Crushed comb is pressed inside this part of a hand press; honey must get out and wax stay in.

- It holds at least 10 litres. A loose plate 230 mm across travels down inside it.
- It stands on a 2 mm stainless tray and is welded there. The tray is domed within a radius of 114 mm and flat outside. Honey on the floor inside must drain out too.
- A ring of 8 mm rod is welded to its top edge.
- On two opposite sides, two 6 mm rods, 63 mm apart, run up its outside. Each is welded to it for 15 mm near the top.
- The comb pushes outward with up to about 0.13 MPa. The rods can pull the wall up with 5.5 kN in all.
- Food contact, warm water, no coating.
- Yearly need: 3,000.

The plate sets the bore: 236 mm leaves it 3 mm all round. At 276 mm high the basket holds about 11.9 litres.

It is made from 2 mm 304 sheet, punched flat with a cluster tool, rolled and closed with one TIG seam. The holes are 6 mm, in 22 staggered rows of 56, about 12.4 mm apart, which leaves 6.4 mm of metal between them. The rows stop short of the seam, so the weld runs in plain sheet, and they end 32 mm below the top, where the rods need solid wall.

A wall welded all round to the tray would dam up honey inside. Twelve notches, 47 mm long and 3 high, let it out and leave twelve feet of 15 mm. Together these have about 367 mm² of section, so 5.5 kN is 15 MPa if evenly shared. One notch falls at the seam, which keeps the two welds apart.

The part in FreeCAD (millimetres):

```python
"""Basket."""

from math import degrees, sin
import FreeCAD as App
import Part
from FreeCAD import Vector

SHEET = 2  # tray and basket
BASKET_R, BASKET_H = 120, 276
HOLE_D, HOLE_PITCH, ROW_PITCH = 6, 12.4, 10.7
HOLES = 56  # in a row; they leave a plain strip for the seam at +X, between one pair of rods
ROWS, FIRST_ROW = 22, 16.7
NOTCHES, NOTCH_L, NOTCH_H = 12, 47, 3  # the wall stands on short feet, between which the floor drains and is rinsed

middle = BASKET_R - SHEET / 2
step = degrees(HOLE_PITCH / middle)
axis = Vector(0, 0, 1)

wall = Part.makeCylinder(BASKET_R, BASKET_H).cut(Part.makeCylinder(BASKET_R - SHEET, BASKET_H))

x = middle - 5 * SHEET
end = middle * sin(NOTCH_L / 2 / middle)
flat = end - NOTCH_H
slot = Part.Wire([
    Part.LineSegment(Vector(x, -flat, -NOTCH_H), Vector(x, flat, -NOTCH_H)).toShape(),
    Part.Arc(Vector(x, flat, -NOTCH_H), Vector(x, end, 0), Vector(x, flat, NOTCH_H)).toShape(),
    Part.LineSegment(Vector(x, flat, NOTCH_H), Vector(x, -flat, NOTCH_H)).toShape(),
    Part.Arc(Vector(x, -flat, NOTCH_H), Vector(x, -end, 0), Vector(x, -flat, -NOTCH_H)).toShape(),
])
notch = Part.Face(slot).extrude(Vector(10 * SHEET, 0, 0))
notches = [notch.rotated(Vector(), axis, i * 360 / NOTCHES) for i in range(NOTCHES)]

# staggered rows
hole = Part.makeCylinder(HOLE_D / 2, 2 * SHEET, Vector(middle - SHEET, 0, 0), Vector(1, 0, 0))
holes = []
for i in range(ROWS):
    start = 180 - (HOLES - 1) / 2 * step + (i % 2 - 0.5) * step / 2
    row = hole.translated(Vector(0, 0, FIRST_ROW + i * ROW_PITCH))
    holes += [row.rotated(Vector(), axis, start + j * step) for j in range(HOLES)]

basket = wall.cut(notches + holes)

result = basket
Part.show(result)
```
